Thin signal leads for a robot arm's tools run over the round rims of its joint brackets and need a guide there. The rim is 53 mm in diameter. Two radial M2 threads lie 18 degrees either side of the guide's middle, 2.7 mm above the bracket's lower face. One is 3.7 mm deep; the other opens after 2.6 mm into a hole that holds an M3 screw, 2.9 mm below the rim. An ear of the bracket overhangs the place from 7 mm above that face. Up to 1.3 mm of lead thickness, spread over 9 mm of rim, must slide freely as the arm moves. The only load is the leads' own pull. Yearly need: 800, for dry indoor use.

The guide has to follow a curve and leave the leads loose. Printing in PA12 powder gives the curved shape directly and suits 800 small pieces a year.

The guide's underside matches the 26.5 mm rim radius. A channel 1.8 mm high and 22.4 degrees long, about 10.4 mm on the rim, spans the leads' 9 mm and leaves 0.5 mm over their 1.3 mm. Its roof is 1.8 mm thick. Powder printing can scatter by 0.3 mm, so a channel of 1.4 mm, with only 0.1 mm over the leads, could pinch them; this one keeps at least 0.2 mm of play.

At each end a flat foot, 2.5 mm thick over the rim, takes a 2.4 mm radial hole. An M2 x 5 screw then has 2.5 mm left for the thread, and so ends 0.4 mm short of the M3 screw behind the shorter one. The feet must not be made thinner. The feet are flat outside so that the heads sit square.

The strip is 5 mm wide. Centred on the threads, it runs from 0.2 to 5.2 mm above the bracket's lower face, 1.8 mm short of the ear.

The part in CadQuery (millimetres):

```python
"""Arc clamp. Bridges the cables on the rim of a joint bracket, behind its ear.

z is the rim's axis; z = 0 is the height of the threads, 2.7 above the bracket's lower face. The guide's middle is on +x.
"""

import math
import cadquery as cq

MODULE_R = 26.5
ARC_SPAN = 36
ARC_SEAT_R = 29
CLAMP_W = 5


def polar(r, angle):
    return r * math.cos(math.radians(angle)), r * math.sin(math.radians(angle))


def sector(r, half):
    """A slice of a disc, as wide as the clamp, with its middle on +x."""
    return (
        cq.Workplane("XY")
        .lineTo(*polar(r, -half))
        .threePointArc((r, 0), polar(r, half))
        .close()
        .extrude(CLAMP_W / 2, both=True)
    )


half = ARC_SPAN / 2 - 4.4
part = (
    cq.Workplane("XY")
    .polarArray(ARC_SEAT_R - 2, -ARC_SPAN / 2, ARC_SPAN, 2)
    .rect(4, 6.4)
    .extrude(CLAMP_W / 2, both=True)
    .union(sector(MODULE_R + 3.6, half))
    .cut(cq.Workplane("XY").circle(MODULE_R).extrude(CLAMP_W / 2, both=True))
    .cut(sector(MODULE_R + 1.8, half - 2.4))  # the leads slide under this roof even with the printer's scatter
)

for angle in (ARC_SPAN / 2, -ARC_SPAN / 2):
    seat = cq.Plane(origin=(*polar(ARC_SEAT_R, angle), 0), xDir=(0, 0, 1), normal=(*polar(1, angle), 0))
    part = part.cut(cq.Workplane(seat).circle(2.4 / 2).extrude(-3))

result = part
```
